At the front of an animatronic figure's thorax, one part a figure (30 a year) holds the neck's bearing hub and gives the soft foam cover something firm to be bonded to. Seen from the neck axis, the hub is a 50 mm steel tube on that axis, and three 16 mm tubes tie the part to the chassis behind: 46 mm left and 44 below, 46 right and 44 below, 52 right and 36 above. The cover's hollow is here a full oval, 172 mm wide, from 80 mm below to 86 mm above; the head weighs 4 kg and hangs 184 mm in front, and a hex key must reach a screw behind the part, 13 mm right and 77.5 mm above.

The head's overhang is only 39 N x 0.184 m = 7.2 N m, and the ties take it on to the chassis as push and pull. A flat plate is therefore enough, and I laser-cut it from 4 mm S235.

Its outline follows the cover's hollow but stands 3 mm larger all round. The edge then sits in a groove of the foam, which places the cover and gives the adhesive both faces of the rim as well as the edge.

The holes for hub and ties are 0.3 mm over size. Each tube passes through the plate and is welded round.

For the key I cut a slot 20 mm wide that runs out through the top edge. A closed hole of that width would leave less than 2 mm of steel above it.

CAD program (CadQuery, mm):

```python
"""Neck bulkhead."""

import math
import cadquery as cq

THORAX_ROOM = [(-318, -46, 46, 48), (-280, -68, 73, 75), (-200, -105, 110, 106), (-120, -134, 137, 126), (-30, -155, 146, 130), (60, -168, 130, 119), (140, -174, 79, 98), (195, -176, 12, 78), (215, -176, -35, 66)]
THORAX_FULL = 2.3
SEAT_DEPTH = 3  # bulkheads sit this deep in the foam
BULKHEAD_T = 4
WELD_PLAY = 0.3  # where one piece passes through another and is welded
NECK_BULKHEAD_Y = -256
TIE_D = 16
TIES = [(46, -44), (-46, -44), (-52, 36)]
ACCESS_D = 20
HUB_D = 50
THROW = 15
HEAD_MOTOR_Z = 70
HEAD_CRANK_ANGLE = 150


def sin(degrees):
    return math.sin(math.radians(degrees))


def cos(degrees):
    return math.cos(math.radians(degrees))


HEAD_PIN = (THROW * cos(HEAD_CRANK_ANGLE), HEAD_MOTOR_Z + THROW * sin(HEAD_CRANK_ANGLE))


def running(lengths):
    """The distance covered before each length and after the last."""
    sums = [0]
    for length in lengths:
        sums.append(sums[-1] + length)
    return sums


def smooth(knots, rows, at):
    """The row at a place between the knots, on curves that never overshoot the given rows."""
    steps = [b - a for a, b in zip(knots, knots[1:])]
    rates = [[(v - u) / h for u, v in zip(a, b)] for a, b, h in zip(rows, rows[1:], steps)]
    slopes = [rates[0], *([2 * p * q / (p + q) if p * q > 0 else 0 for p, q in zip(a, b)] for a, b in zip(rates, rates[1:])), rates[-1]]
    k = min(max(sum(knot <= at for knot in knots) - 1, 0), len(steps) - 1)
    t, h = (at - knots[k]) / steps[k], steps[k]
    return [(1 + 2 * t) * (1 - t) ** 2 * a + t * (1 - t) ** 2 * h * p + t * t * (3 - 2 * t) * b + t * t * (t - 1) * h * q for a, b, p, q in zip(rows[k], rows[k + 1], slopes[k], slopes[k + 1])]


def even(rows, count):
    knots = running(math.hypot(b[0] - a[0], max(abs(v - u) for u, v in zip(a[1:], b[1:]))) for a, b in zip(rows, rows[1:]))
    return [smooth(knots, rows, knots[-1] * k / (count - 1)) for k in range(count)]


def row_at(rows, at):
    fine = even(rows, 60)
    return smooth([r[0] for r in fine], fine, at)


def side_curve(low, high, width, full, count=12):
    """Half of a section, from the top round to the bottom. full: 2 is an ellipse, 3 fuller."""
    fine = [cq.Vector(width * abs(sin(a)) ** (2 / full) * (0 < a < 180), (low + high) / 2 + (high - low) / 2 * math.copysign(abs(cos(a)) ** (2 / full), cos(a)), 0) for a in range(181)]
    run = running((b - a).Length for a, b in zip(fine, fine[1:]))
    points = [fine[0]]
    for k in range(1, count):
        s = run[-1] * k / count
        i = sum(r <= s for r in run) - 1
        points.append(fine[i] + (fine[i + 1] - fine[i]) * ((s - run[i]) / (run[i + 1] - run[i])))
    points.append(fine[-1])
    pace = run[-1] / count
    return cq.Edge.makeSpline(points, tangents=[cq.Vector(pace, 0, 0), cq.Vector(-pace, 0, 0)], parameters=list(range(count + 1)), scale=False)


def bulkhead_outline(y):
    """The thorax's room at y, counted along the neck axis toward the tail, with a rim that sits in the foam. On the face itself, x runs to the figure's left and y up from that axis."""
    _, low, high, width = row_at(THORAX_ROOM, y)
    curve = side_curve(low - SEAT_DEPTH, high + SEAT_DEPTH, width + SEAT_DEPTH, THORAX_FULL)
    return cq.Wire.assembleEdges([curve, curve.mirror("YZ")])


profile = (
    cq.Sketch()
    .face(bulkhead_outline(NECK_BULKHEAD_Y))
    .circle((HUB_D + WELD_PLAY) / 2, mode="s")
    .push([(HEAD_PIN[0], HEAD_PIN[1] + ACCESS_D)])
    .slot(2 * ACCESS_D, ACCESS_D, 90, mode="s")  # for the key at the crank pin
    .reset()
    .push(TIES)
    .circle((TIE_D + WELD_PLAY) / 2, mode="s")
    .reset()
    .clean()
)

plate = cq.Workplane("XY").placeSketch(profile).extrude(BULKHEAD_T / 2, both=True)

result = plate
```
